Behind the baking floor of a charcoal pizza oven hangs a box that houses a fuel drawer and an ash tray. Design that box. Datum: the underside of the floor's deck, at its rear edge.

- It hangs from the deck's last 17 mm, which is flat, and from the shell's skirts, 452.4 mm apart inside, which reach 14 mm below the datum. The body ends 157 mm behind the datum.
- The drawer's grate lies 38 mm below the datum. Drawer and tray both come out at the rear.
- The ash tray is 352 x 142 mm and 14.6 mm deep overall. It must slide easily, with at least 10 mm of air space between it and the grate.
- Two drawer guides are welded to the box floor, and a leg beam under it.
- Admit air through at least 5,000 mm² of openings.
- Rain must not collect. Charcoal burns just above.
- Quantity: 50,000 a year.

The stack sets the depth. Below the grate come 12.4 mm of air, the 14.6 mm tray, 4 mm of runner and the 1 mm floor, so the box is 70 mm deep. It is 1 mm DC01, blanked with its holes and folded on a brake, with 2.5 mm reliefs where the folds meet. The rear stays open for drawer and tray.

A 15 mm flange at the front laps under the deck, and the side walls run up inside the skirts, so both joints can be spot welded.

Air comes through 32 slots of 32 x 6 mm, 16 in the front wall and eight in each side: 32 x 184 = 5,900 mm². They end 22 mm below the datum, clear of the skirts.

Two runners, embossed 4 mm high at 85 mm either side of the middle, carry the tray, so it slides on two narrow strips instead of its whole base. Their 45 degree flanks suit a shallow emboss. Two 6 mm holes near the rear let rain out.

The model, in CadQuery:

```python
"""Fire box. Its origin is on the underside of the box floor, 70 mm straight below the datum; y runs to the rear, z up."""

import cadquery as cq

SKIN = 0.8
BASE_T = 1.0
ARCH_W = 454
BODY_L, SETBACK = 590, 1
INSIDE_W = ARCH_W - 2 * SKIN
DECK_Z = 231
DECK_Y1 = 433
BOX_Z, BOX_FLANGE, RELIEF = 160, 15, 2.5
BOX_L, BOX_H = BODY_L - SETBACK - DECK_Y1, DECK_Z - BASE_T - BOX_Z
BOX_FRONT_W = INSIDE_W - 8
SLOT_W, SLOT_PITCH, BOX_SLOT_L, BOX_SLOT_Z, BOX_SLOT_X, BOX_SLOTS = 6, 16, 32, 32, 100, 8
RUNNER_X, RUNNER_L, RUNNER_W, RUNNER_H = 85, 110, 8, 4
DRAIN_D, DRAIN_AT = 6, (165, 135)

BEND_IN, BEND_OUT = BASE_T, 2 * BASE_T  # bend radii of the sheet


def mirrored(half):
    """Points of the right half, then those of the left half, in one run."""
    return half + [(-x, y) for x, y in reversed(half) if x]


# Open at the rear; the ash tray slides on two runners, and two holes let rain out
side = INSIDE_W / 2
box = (
    cq.Workplane("XZ", origin=(0, RELIEF, 0))
    .moveTo(side, BOX_H)
    .lineTo(side, BEND_OUT)
    .tangentArcPoint((-BEND_OUT, -BEND_OUT))
    .lineTo(-side + BEND_OUT, 0)
    .tangentArcPoint((-BEND_OUT, BEND_OUT))
    .lineTo(-side, BOX_H)
    .lineTo(-side + BASE_T, BOX_H)
    .lineTo(-side + BASE_T, BASE_T + BEND_IN)
    .tangentArcPoint((BEND_IN, -BEND_IN))
    .lineTo(side - BASE_T - BEND_IN, BASE_T)
    .tangentArcPoint((BEND_IN, BEND_IN))
    .lineTo(side - BASE_T, BOX_H)
    .close()
    .extrude(-(BOX_L - RELIEF))
)

front = (
    cq.Workplane("YZ")
    .moveTo(-BOX_FLANGE, BOX_H)
    .lineTo(BASE_T - BEND_OUT, BOX_H)
    .tangentArcPoint((BEND_OUT, -BEND_OUT))
    .lineTo(BASE_T, BASE_T + BEND_IN)
    .tangentArcPoint((BEND_IN, -BEND_IN))
    .lineTo(BOX_L, BASE_T)
    .lineTo(BOX_L, 0)
    .lineTo(BEND_OUT, 0)
    .tangentArcPoint((-BEND_OUT, BEND_OUT))
    .lineTo(0, BOX_H - BASE_T - BEND_IN)
    .tangentArcPoint((-BEND_IN, BEND_IN))
    .lineTo(-BOX_FLANGE, BOX_H - BASE_T)
    .close()
    .extrude(BOX_FRONT_W / 2, both=True)
)
box = box.union(front)

side_slots = (
    cq.Workplane("YZ", origin=(0, BOX_L / 2, BOX_SLOT_Z))
    .rarray(SLOT_PITCH, 1, BOX_SLOTS, 1)
    .slot2D(BOX_SLOT_L, SLOT_W, 90)
    .extrude(INSIDE_W, both=True)
)
box = box.cut(side_slots)

for x, z in mirrored([(BOX_SLOT_X, BOX_SLOT_Z)]):
    front_slots = (
        cq.Workplane("XZ", origin=(x, 0, z))
        .rarray(SLOT_PITCH, 1, BOX_SLOTS, 1)
        .slot2D(BOX_SLOT_L, SLOT_W, 90)
        .extrude(-BASE_T)
    )
    box = box.cut(front_slots)

runners = (
    cq.Workplane("XY")
    .pushPoints(mirrored([(RUNNER_X, BOX_L / 2)]))
    .slot2D(RUNNER_L + 2 * RUNNER_H, RUNNER_W + 2 * RUNNER_H, 90)
    .extrude(RUNNER_H, taper=45)
)
box = box.union(runners.translate((0, 0, BASE_T))).cut(runners)

drains = (
    cq.Workplane("XY")
    .pushPoints(mirrored([DRAIN_AT]))
    .circle(DRAIN_D / 2)
    .extrude(BASE_T)
)
box = box.cut(drains)

result = box
```
